The tool lift of a field robot bolts to the back of its sealed steel chassis. Design the piece between them, one for each side.

Heights are from the ground, widths from the robot's centreline. The chassis wall is 4 mm S235. It is flat from 86 to 308 mm high and ends 96 mm out. It must stay watertight. The lift frame's 4 mm web has 11 mm holes 78 mm out, at 130 and 280 mm. It takes M10 x 16 bolts from behind, with 2 mm washers. Above the chassis, the robot's body stands 10 mm further back than the wall, and the lift frame has to rise past it without touching.

A snagged tine pulls back with 1,000 N, 50 mm below ground, which puts about 1 kN into each lower bolt, and half as much again if the drives stall. Mud and rain reach it. We need 100 a year.

The wall must not be pierced, so the thread has to lie wholly in this piece. I make it a bar of 12 mm S235, laser-cut, drilled and tapped M10, and welded to the wall. After washer and web, a 16 mm bolt has 10 mm left. It fills most of the thread and stops 2 mm short of the wall. Ten millimetres of M10 thread in mild steel holds far more than 1.5 kN.

The same 12 mm carries the lift frame past the body with 2 mm to spare; a 10 mm bar would let them touch.

The bar is 30 mm wide, so it ends 93 mm out, still on the wall. It runs from 110 to 300 mm high, 20 mm beyond each hole and within the wall's flat. One long bar keeps both threads in line and spreads the pull along the thin wall. The corners are rounded to 4 mm. The threads are masked when the chassis is coated.

The model, in CadQuery:

```python
"""Rear pad.

The origin is the middle of the bar's lower end, 110 mm above the ground and 78 mm out,
on the face that the lift frame meets. z points up, and the chassis wall lies at y = -12.
"""

import cadquery as cq

BAR_T = 12
BAR_W = 30
PAD_Z = (110, 300)
FRAME_BOLT_Z = (130, 280)

span = PAD_Z
heights = FRAME_BOLT_Z
d = 10

holes = (
    cq.Workplane("XZ")
    .pushPoints([(0, z - span[0]) for z in heights])
    .circle(d / 2)
    .extrude(BAR_T)
)

bar = (
    cq.Workplane("XZ")
    .box(BAR_W, span[1] - span[0], BAR_T, centered=(True, False, False))
    .edges("|Y")
    .fillet(4)
    .cut(holes)
)

result = bar
```
